The main brush of a robot vacuum needs a body that carries its rubber and bristles and passes the drive along. Datum: its drive end, z along the axis.

- At z = 0 a square driver enters. It is 5.4 mm wide at its root and 6.7 mm long, tapers by 4° a side, and must let the brush tilt off by hand.
- At the other end a 688 ball bearing (8 × 16 × 5 mm) is bonded in, with its outer face at z = 152.5.
- A rubber skin 0.8 mm thick is moulded over the outside, and bristle tufts are stapled through it into the body.
- Blades and bristles end at a radius of 19 mm and need at least 7 mm of free height above the skin.
- Torque: 0.05 N·m, with peaks of 0.25 N·m at a jam. Speed: 1,200 rpm.
- Dust, hair and damp floors.
- 500,000 a year are needed.

Torque is no problem for a plastic tube here: 0.25 N·m gives about 0.3 MPa of shear at mid-length. The shape follows from moulding a long, straight, light part, in ABS.

The tube is drawn lengthwise off one long core, so it has no parting line along its side to unbalance it. That asks for taper. The outside runs from 20.2 mm at the bearing end to 17.3 mm at the drive end, and the bore follows at the same 0.55°. Between the bearing's seat and the drive end's boss the wall stays at 2.35 mm, so it cools evenly and gives the staples the same hold. At the thick end the skin reaches a radius of 10.9 mm, which leaves 8.1 mm for the blades.

The bearing's seat is 16.2 mm across and 5 mm deep, with 0.1 mm all round for adhesive.

The drive end has a 2 mm floor and a 9.8 mm boss. The square socket is 5.7 mm at its mouth and 7 mm deep. Its 0.3 mm of play and the driver's taper let the brush tilt off.

The model, in FreeCAD:

```python
"""Roller core. A tube along z with the drive's square socket at its foot and at its head the seat in which a 688 bearing is bonded."""

import math

import FreeCAD as App
import Part
from FreeCAD import Vector

RIB_DRAFT = 0.6

ROLLER_X = (-69, 83.5)
DRIVE_SQUARE = 5.4
ROLLER_L = ROLLER_X[1] - ROLLER_X[0]


def peg(d, z, draft=RIB_DRAFT):
    """A round peg on the z axis, d wide at z[0], that narrows by the draft on its way to z[1]."""
    height = abs(z[1] - z[0])
    end = d / 2 - height * math.tan(math.radians(draft))
    return Part.makeCone(d / 2, end, height, Vector(0, 0, z[0]), Vector(0, 0, z[1] - z[0]))


def rounded_square(size, r, z):
    """The outline of a square with rounded corners, centred on the z axis."""
    c = size / 2 - r
    arcs = []
    for i, (x, y) in enumerate([(c, c), (-c, c), (-c, -c), (c, -c)]):
        circle = Part.Circle(Vector(x, y, z), Vector(0, 0, 1), r)
        arcs.append(Part.ArcOfCircle(circle, i * math.pi / 2, (i + 1) * math.pi / 2))
    edges = []
    for i, arc in enumerate(arcs):
        following = arcs[(i + 1) % 4]
        edges.append(arc.toShape())
        edges.append(Part.LineSegment(arc.EndPoint, following.StartPoint).toShape())
    return Part.Wire(edges)


def square_block(size, z, draft=RIB_DRAFT, r=0.5):
    """A square block with rounded corners that narrows by the draft from z[0] to z[1]."""
    inset = abs(z[1] - z[0]) * math.tan(math.radians(draft))
    foot = rounded_square(size, r, z[0])
    head = rounded_square(size - 2 * inset, r - inset, z[1])
    return Part.makeLoft([foot, head], True, True)


core = peg(20.2, (ROLLER_L, 0), 0.55)
core = core.cut(peg(15.4, (ROLLER_L - 5, 2), 0.55))
core = core.cut(peg(16.2, (ROLLER_L, ROLLER_L - 5), 0.55))
core = core.fuse(peg(9.8, (2, 7))).removeSplitter()
core = core.cut(square_block(DRIVE_SQUARE + 0.3, (0, 7), 1, r=0.5))

result = core
Part.show(result)
```
